The moving jaw of a wheel vise is carried by a sliding square tube, 40 mm outside with a 3 mm wall. This part joins the tube's end to the jaw, which must come off for assembly. From the tube's axis, the jaw offers four M6 threads at 36 mm to either side along it and 18 mm across it, on a face 60 mm wide. Half of the 1 kN clamping force may act 177 mm from the axis along the jaw and 163 mm across it. A 24 mm washer and its bolt are fitted inside the tube after the joint with this part is made, and can only come from this end. We need 1,500 a year.

The 500 N tilts the jaw with 88 Nm lengthwise and 81 Nm across. The far bolts are 82 and 48 mm from the flange's edges, so the worst one pulls with about 1.4 kN. It bends the plate where the tube ends, 16 mm from the bolt: 22 Nm on half the width, 30 × 7.94 mm, about 70 MPa. The thick plate also keeps the jaw from springing, and S355 adds reserve for a hard turn of the crank.

The plate is 92 × 60 mm: as wide as the jaw's face, with 10 mm beyond the bolts' centres at each end. The bolt holes are 6.6 mm. A 28 mm hole in the middle lets the washer and bolt through, yet stays inside the tube's 34 mm bore, so the weld has full metal under it. Laser cutting makes it all, with 3 mm corners.

The model, in CadQuery:

```python
"""Jaw flange."""

import cadquery as cq

HEAVY = 7.94
SIDES = (-1, 1)  # to either side of the tube's axis
JAW_TUBE = dict(type="box", w=30, h=60, wall=4, r=5.5)
FLANGE_LENGTH, FLANGE_BOLTS = 92, [(i * 36, j * 18) for i in SIDES for j in SIDES]

thickness = HEAVY
r = 3

result = (
    cq.Workplane("XY")
    .box(FLANGE_LENGTH, JAW_TUBE["h"], thickness)
    .edges("|Z")
    .fillet(r)
    .faces(">Z")
    .workplane(origin=(0, 0, 0))
    .hole(28)
    .faces(">Z")
    .workplane(origin=(0, 0, 0))
    .pushPoints(FLANGE_BOLTS)
    .hole(6.6)
)
```
